Please design the rear body of the rain housing round the robot's camera column. Datum: the column's axis at the roof; x forward, z up, in mm.

- Column: 40 square, with two M4 nuts on its back, faces at x −23.5, z 54 and 194.
- Fixed neck at x −42: 78 across, with foam tape 1.5 thick from z 276 to 296. Under it lies a plate, top at z 268, from x −80 to 24 and y ±38.
- The turning head begins at z 302.
- Front panel: its face leans back 14.3° and passes x 145 at z 28; its rear edge lies 10 behind the face. Four M4 screws enter square to it at y ±49, z 66 and 216. Its tongue, 81 wide, closes the roof ahead of the neck.
- On the roof: a rim 12 high, 94 wide, from x −27 to 86; a removable cover, 5 high, from x −42 back.

It goes on from behind, past the neck, and carries only the panel. 60 a year.

The body must slide round a neck that is already there, so its roof is open ahead of the neck. The slot is 81.6 mm wide, which leaves the panel's tongue 0.3 mm each side. The neck's hole is 80 mm, and squeezes the 1.5 mm tape by a third.

The rear wall runs close behind the column, to leave the roof cover free. Higher up it overhangs to x −91, because the neck reaches back to −81. The roof slopes 10°, so rain runs off.

Two wells reach in to the column's nuts. Each ends in a 5 mm floor, so a short M4 screw holds the body and its clamping force stays out of the thin wall, which carries only the weight of body and panel. Four bosses stand square to the panel, with 5 mm holes for threaded inserts.

Overhang, wells and raked bosses would need several slides in a mould. At 60 a year I print it in PA12 powder, with 3 mm walls, 128 mm wide and 134 at the plinth.

The part in CadQuery (millimetres):

```python
"""The housing's rear body. The column's axis stands at x = -24 and the roof at z = 486; take these off for the brief's x and z."""

import math
import cadquery as cq

BOTH = (1, -1)
CLEAR = {2: 2.4, 3: 3.4, 4: 4.5, 5: 5.5, 6: 6.6, 8: 8.5}
INSERT_D = 5
SHELL_TOP = 486
UPSTAND_H = 12
PEDESTAL_W, PEDESTAL_T, PEDESTAL_R, PLINTH_Z, PLINTH_STEP = 128, 3, 6, 514, 3
PEDESTAL_FRONT, PEDESTAL_TOP, PEDESTAL_BACK = ((121, 514), (61, 750)), ((61, 751), (-112, 782)), ((-55, 514), (-66, 707))
PEDESTAL_CHIN, PEDESTAL_TAIL, PEDESTAL_BEVEL, PEDESTAL_SPLIT = ((-66, 718), (-112, 738)), -115, 9, 10
PEDESTAL_SCREW_Y, PEDESTAL_SCREW_Z, PEDESTAL_BACK_Z = 49, (552, 702), (540, 680)
COLUMN = 40
COLUMN_X = -24
COLUMN_TOP = 754
WELD_NUT = (9, 3.5)
PAN_X = -66
NECK_D = 78
FLOOR = ((-200, SHELL_TOP - 30), (200, SHELL_TOP - 30))


def rod_x(d, start, end, z):
    return cq.Workplane("YZ", origin=(start, 0, z)).circle(d / 2).extrude(end - start)


def wall_plane(edge):
    """The plane of a wall, facing outwards, with its x along Y."""
    (x0, z0), (x1, z1) = edge
    return cq.Plane(origin=(x0, 0, z0), xDir=(0, 1, 0), normal=(z1 - z0, 0, x0 - x1))


def meet(a, b):
    """The point where two lines cross."""
    (x0, z0), (x1, z1) = a
    (x2, z2), (x3, z3) = b
    t = ((x2 - x0) * (z3 - z2) - (z2 - z0) * (x3 - x2)) / ((x1 - x0) * (z3 - z2) - (z1 - z0) * (x3 - x2))
    return x0 + t * (x1 - x0), z0 + t * (z1 - z0)


def bevelled(ring, wall, radius):
    """A body inside a counterclockwise ring of walls, all moved in by wall, with bevels beside its face and rounded edges."""
    lines = []
    for (x0, z0), (x1, z1) in ring:
        k = wall / math.hypot(x1 - x0, z1 - z0)
        dx, dz = (z0 - z1) * k, (x1 - x0) * k
        lines.append(((x0 + dx, z0 + dz), (x1 + dx, z1 + dz)))
    corners = [meet(a, b) for a, b in zip(lines, lines[1:] + lines[:1])]
    return (
        cq.Workplane("XZ")
        .polyline(corners)
        .close()
        .extrude(PEDESTAL_W / 2 - wall, both=True)
        .faces(">X")
        .edges("not |Y")
        .chamfer(PEDESTAL_BEVEL - (2 - math.sqrt(2)) * wall)
        .edges("not <Z")
        .fillet(radius)
    )


def pedestal_body(wall=0):
    """The pedestal's outside; with a wall, the room in it."""
    tail = ((PEDESTAL_TAIL, 782), (PEDESTAL_TAIL, 738))
    ring = [FLOOR, PEDESTAL_FRONT, PEDESTAL_TOP, tail, PEDESTAL_CHIN[::-1], PEDESTAL_BACK[::-1]]
    return bevelled(ring, wall, PEDESTAL_R - wall)


def plinth(top, wall, radius):
    """The wider foot of the pedestal, up to the top."""
    lid = ((200, top + wall), (-200, top + wall))
    return bevelled([FLOOR, PEDESTAL_FRONT, lid, PEDESTAL_BACK[::-1]], wall, radius)


def pedestal_skin():
    """The hollow pedestal before it is split into body and front."""
    room_top = SHELL_TOP + UPSTAND_H + 1 + PEDESTAL_R - PEDESTAL_T
    return (
        pedestal_body()
        .union(plinth(PLINTH_Z, -PLINTH_STEP, PEDESTAL_R))
        .cut(pedestal_body(PEDESTAL_T))
        .cut(plinth(room_top, PEDESTAL_T - PLINTH_STEP, PEDESTAL_R - PEDESTAL_T))
        .cut(cq.Workplane("XY", origin=(0, 0, SHELL_TOP)).rect(500, 500).extrude(-100))
        .cut(cq.Workplane("XY", origin=(PAN_X, 0, COLUMN_TOP)).circle(NECK_D / 2 + 1).extrude(800 - COLUMN_TOP))
    )


PEDESTAL_FACE = wall_plane(PEDESTAL_FRONT)


def pedestal_front_zone(gap):
    """What belongs to the front panel: the face, and a tongue that closes the roof up to the neck."""
    face = cq.Workplane(PEDESTAL_FACE).workplane(offset=-PEDESTAL_SPLIT).rect(200, 700).extrude(40)
    roof = cq.Workplane(wall_plane(PEDESTAL_TOP)).workplane(offset=-PEDESTAL_T - 1).rect(400, 400).extrude(20)
    tongue = cq.Workplane("XY", origin=(PAN_X + 8 - gap, 0, 720)).box(
        160, NECK_D + 3 + 2 * gap, 100, centered=(False, True, False)
    )
    return face.union(roof.intersect(tongue))


PEDESTAL_SCREWS = [
    (s * PEDESTAL_SCREW_Y, (z - PEDESTAL_FRONT[0][1]) / PEDESTAL_FACE.yDir.z) for z in PEDESTAL_SCREW_Z for s in BOTH
]
PEDESTAL_SPOT, PEDESTAL_BACK_X = 5, COLUMN_X - COLUMN / 2 - WELD_NUT[1]

pedestal = (
    pedestal_skin()
    .cut(pedestal_front_zone(0.3))
    .cut(
        cq.Workplane("XY", origin=(PAN_X, 0, COLUMN_TOP)).box(
            10, NECK_D + 2.4, 800 - COLUMN_TOP, centered=(False, True, False)
        )
    )
)

# bosses for the front's screws
bosses = (
    cq.Workplane(PEDESTAL_FACE)
    .workplane(offset=-PEDESTAL_SPLIT)
    .pushPoints([(y + math.copysign(3.5, y), h) for y, h in PEDESTAL_SCREWS])
    .rect(20, 14)
    .extrude(-12)
)
inserts = (
    cq.Workplane(PEDESTAL_FACE)
    .workplane(offset=-PEDESTAL_SPLIT)
    .pushPoints(PEDESTAL_SCREWS)
    .circle(INSERT_D / 2)
    .extrude(-9)
)
pedestal = pedestal.union(bosses).cut(inserts)

for z in PEDESTAL_BACK_Z:  # wells for the screws into the column
    outside = meet(PEDESTAL_BACK, ((-200, z), (200, z)))[0]
    pedestal = (
        pedestal.union(rod_x(16, outside + 1.5, PEDESTAL_BACK_X, z))
        .cut(rod_x(9, -80, PEDESTAL_BACK_X - PEDESTAL_SPOT, z))
        .cut(rod_x(CLEAR[4], -80, PEDESTAL_BACK_X, z))
    )

result = pedestal
```
